- Holds a welding torch out from a robot's last axis, so that its bent neck brings the wire back close to that axis.
- Datum: the torch mount's outer face and the axis. The mount has a slot 14.04 mm wide and 2.5 mm deep, running outward, with two holes for M5 screws from behind, 24 and 35 mm off the axis.
- The torch clamp's centre is 166 mm off the axis and 152 mm in front of the datum; the torch leans 17 degrees.
- The clamp has a flat tongue that lies on one side of the bracket, 7 mm from the middle plane, with four 4.5 mm holes on 17 x 16 mm, centred 45 mm from the torch's axis. Stay 24.5 mm from that axis, as the fillet between the clamp's body and its tongue reaches that far.
- Design load at the torch's tip, 334 mm in front of the datum: 113 N in any direction. In a harder crash the torch's neck may bend.
- Spatter and heat. 400 a year.

A push at the tip bends the bracket most at its foot: 113 N × 0.336 m is 38 N m. I make it a flat bent arm of 6061-T6, 14 mm thick to fill the slot and about 27 mm wide. Pushed sideways, its weak way, the section has 27 × 14² / 6 = 880 mm³, so it sees about 43 MPa.

The arm runs straight and slanting from the mount, then turns along the clamp's tongue. Both corners of the bend are rounded to 10 mm. The end is 28 mm deep, which surrounds the four M4 threads, and it stops 25 mm from the torch's axis.

The slot keeps the foot from turning, so two M5 threads in its end are enough; they go 14 mm deep because the metal is soft. The outline is milled from flat bar with the arm lying lengthwise, and the end holes are tapped in a jig. It is left unpainted.

The model, in CadQuery:

```python
"""Torch bracket.

z = 0 is the robot's tool flange, 32 mm behind the torch mount's outer face: an insulating disc and the mount, each 16 mm thick, lie between.
z looks back toward the robot, and x outward along the mount's slot.
"""

import math
import cadquery as cq

PITCH = {5: 0.8}


def drill_point(d):
    return d / 2 / math.tan(math.radians(70))


def tapped(m, depth):
    """The metal that a blind tapped hole takes away, from its mouth down."""
    core, full_depth = m - PITCH[m], depth + 3 * PITCH[m]
    return (
        cq.Workplane("XZ")
        .polyline([
            (0, 0),
            (m / 2, 0),
            (m / 2, -depth),
            (core / 2, -depth),
            (core / 2, -full_depth),
            (0, -full_depth - drill_point(core)),
        ])
        .close()
        .revolve(360, (0, 0), (0, 1))
    )


DISC_THICKNESS = 16
BRACKET_SCREW_X, BRACKET_HALF, BRACKET_SUNK = (24, 35), 7, 2.5  # the bracket stands in a slot
TORCH_TILT, BRACKET_TOP = 17, BRACKET_SUNK - 2 * DISC_THICKNESS
# the clamp's centre, from the tool flange; local y up the handle
TORCH = cq.Plane(
    origin=(166, 0, -184),
    xDir=(math.cos(math.radians(TORCH_TILT)), 0, -math.sin(math.radians(TORCH_TILT))),
    normal=(0, -1, 0),
)


def beside_torch(x, z):
    point = TORCH.toWorldCoords((x, z))
    return point.x, point.z


BRACKET_OUTLINE = [(9.5, BRACKET_TOP), beside_torch(-82, -14), beside_torch(-25, -14), beside_torch(-25, 14), beside_torch(-72, 14), (40.5, BRACKET_TOP)]

bracket = (
    cq.Workplane("XZ")
    .polyline(BRACKET_OUTLINE)
    .close()
    .extrude(BRACKET_HALF, both=True)
    .edges("|Y")
    .filter(lambda e: 70 < e.Center().x < 110)
    .fillet(10)
)

# M4 through the tongue
tongue_holes = (
    cq.Workplane(TORCH)
    .center(-45, 0)
    .rarray(17, 16, 2, 2)
    .circle(4 / 2)
    .extrude(BRACKET_HALF, both=True)
)
bracket = bracket.cut(tongue_holes)

# M5 in the top
for x in BRACKET_SCREW_X:
    bracket = bracket.cut(tapped(5, 14).translate((x, 0, BRACKET_TOP)))

result = bracket
```
